In a process chiller, two refrigerant pipes are each held by a plastic pipe clamp on an upright of the steel frame. Design the seat between clamp and upright.

- The upright is 32 mm square tube with a 3 mm wall. It is welded shut at both ends, and ends 25 mm above the clamp's middle.
- The clamp's base is 42 × 30 mm. Its two M6 × 45 screws stand 26 mm apart on the long centreline, and pass through 36 mm of clamp and cover.
- On one upright the screws stand one above the other, on the other side by side. One design should serve both.
- Each clamp holds up to 3 kg of pipe and valves, shaken by a compressor at 1750 rpm.
- The screws must come out for service from the clamp's side alone.
- Clean room, 22 °C, 45 % humidity.
- 80 a year.

The screws reach 45 − 36 = 9 mm past the clamp. The upright's 3 mm wall would give an M6 thread only three turns, and no loose nut can be held inside the closed tube. A blind rivet nut can be set from outside, but not where the screws stand side by side: they are 13 mm off the tube's middle, and its side wall begins at 16 − 3 = 13 mm, so the nut has no room. The seat is therefore a separate 10 mm plate with two through-tapped M6 holes, 26 mm apart. It takes all 9 mm of thread, and the screw tips stop 1 mm short of the tube.

The plate is laser cut from S235, which welds to the frame and is painted with it, with the threads masked. No nut has to be held behind it.

It measures 48 × 30 mm, so the 42 mm clamp base is supported over its whole length with 3 mm to spare at each end. Set upright, it reaches 24 mm above the clamp's middle and stays below the top of the tube. Turned a quarter, it crosses the 32 mm tube and overhangs 8 mm on each side. Both holes lie on the centreline, so the same plate fits both ways.

The model, in FreeCAD:

```python
"""Clamp plate."""

import FreeCAD as App
import Part
from FreeCAD import Vector

BOTH = (-1, 1)
M6_D = 6
PIPE_CLAMP = (42, 30)
PIPE_CLAMP_SCREWS = [(s * 13, 0) for s in BOTH]
CLAMP_PLATE_L = 48
CLAMP_PLATE_T = 10

width = PIPE_CLAMP[1]
plate = Part.makeBox(CLAMP_PLATE_L, width, CLAMP_PLATE_T, Vector(-CLAMP_PLATE_L / 2, -width / 2, 0))
upright = [e for e in plate.Edges if e.BoundBox.ZLength > CLAMP_PLATE_T / 2]
plate = plate.makeFillet(4, upright)

bores = [Part.makeCylinder(M6_D / 2, CLAMP_PLATE_T, Vector(x, y, 0)) for x, y in PIPE_CLAMP_SCREWS]
plate = plate.cut(bores)

result = plate
Part.show(result)
```
